If the swinging arm of a phone tester overruns its shut position, a soft bumper has to catch it. This part holds the bumper up.

- It stands on an aluminium table, in an M6 thread 9.5 mm deep, 190 mm in front of the arm's pivot.
- The pivot is 110 mm above the table. The arm's lower edge is 26 mm below its centreline, which is level when shut. The arm ends 204 mm from the pivot.
- The screws that lock the crossbar to the arm hang 6 mm below that edge, with heads 8.5 mm across. They can be set from 139 to 187 mm from the pivot.
- The bumper is 12 mm across and 14 mm high, with an M5 stud 8 mm long.
- A sensor halts the arm 2.3° past shut. The bumper must touch later than that, but before 3°.
- The arm brings up to 1.6 J, and the bumper gives 5.4 mm: about 600 N at the peak, nearly straight down.
- It must be tightened from the side, with the table in place.
- 20 a year, dry laboratory.

The height follows from the angles. Level, the arm's edge is 84 mm up. At 198 mm from the pivot, where the post has to stand, it drops 8.0 mm in 2.3° and 10.4 mm in 3°, so the bumper's top must lie between 73.6 and 76.0 mm. A 61 mm post with the 14 mm bumper makes 75, touched at 2.6°.

The brief's 190 mm fails when the crossbar is set far out. At 187 mm a lock screw's head hangs over a bumper there, only 3 mm above it when shut, and strikes it at 0.9°, before the sensor has halted the arm. So the table's designer is asked to move the post's thread out by 8 mm, to 198 mm from the pivot. The bumper then starts at 192 mm, beyond the heads' reach of 191.3 mm, and ends at 204 mm, as the arm does.

It is round and short, so it is turned from bar, in stainless steel 420 that needs no coating. The M6 stud is 8 mm long, with a relief under the shoulder so that the post seats flat. The top is tapped M5, 10 mm deep.

A 10 mm diameter gives the shoulder about 50 mm² around the thread. The 600 N presses the aluminium there with 12 MPa.

Two flats, 8 mm across and 10 mm high, start 9 mm above the table for a spanner.

The model, in CadQuery:

```python
"""Stop post."""

import cadquery as cq

PITCH = {3: 0.5, 4: 0.7, 5: 0.8, 6: 1.0, 8: 1.25, 12: 1.75}
PILOT_PITCHES = 2.5  # a blind tapped hole is drilled so much deeper
STOP_POST_D = 10
STOP_POST_H = 61
STOP_POST_STUD = 8
STOP_POST_RELIEF = (4.6, 2)
STOP_POST_FLATS = (9, 19)
STOP_POST_AF = 8
BUMPER_TAP = 10


def blind_tapped(body, m, depth):
    """A blind tapped hole in the middle of the top face."""
    pitch = PITCH[m]
    return (
        body.faces(">Z")
        .workplane(origin=(0, 0, 0))
        .cboreHole(m - pitch, m, depth, depth + PILOT_PITCHES * pitch)
    )


def stop_post_profile(d, height):
    relief_d, relief_l = STOP_POST_RELIEF
    return [(0, -STOP_POST_STUD), (2.2, -STOP_POST_STUD), (3, 0.8 - STOP_POST_STUD), (3, -relief_l), (relief_d / 2, -relief_l), (relief_d / 2, 0),
            (d / 2, 0), (d / 2, height), (0, height)]


def studded_post(d, height, af):
    """It screws into the table, and has two spanner flats."""
    low, high = STOP_POST_FLATS
    flats = (
        cq.Workplane("XY", origin=(0, 0, low))
        .pushPoints([(side * (af / 2 + d) / 2, 0) for side in (-1, 1)])
        .rect(d - af / 2, 2 * d)
        .extrude(high - low)
    )
    return (
        cq.Workplane("XZ")
        .polyline(stop_post_profile(d, height))
        .close()
        .revolve(360, (0, 0), (0, 1))
        .cut(flats)
    )


post = studded_post(STOP_POST_D, STOP_POST_H, STOP_POST_AF)
result = blind_tapped(post, 5, BUMPER_TAP)
```
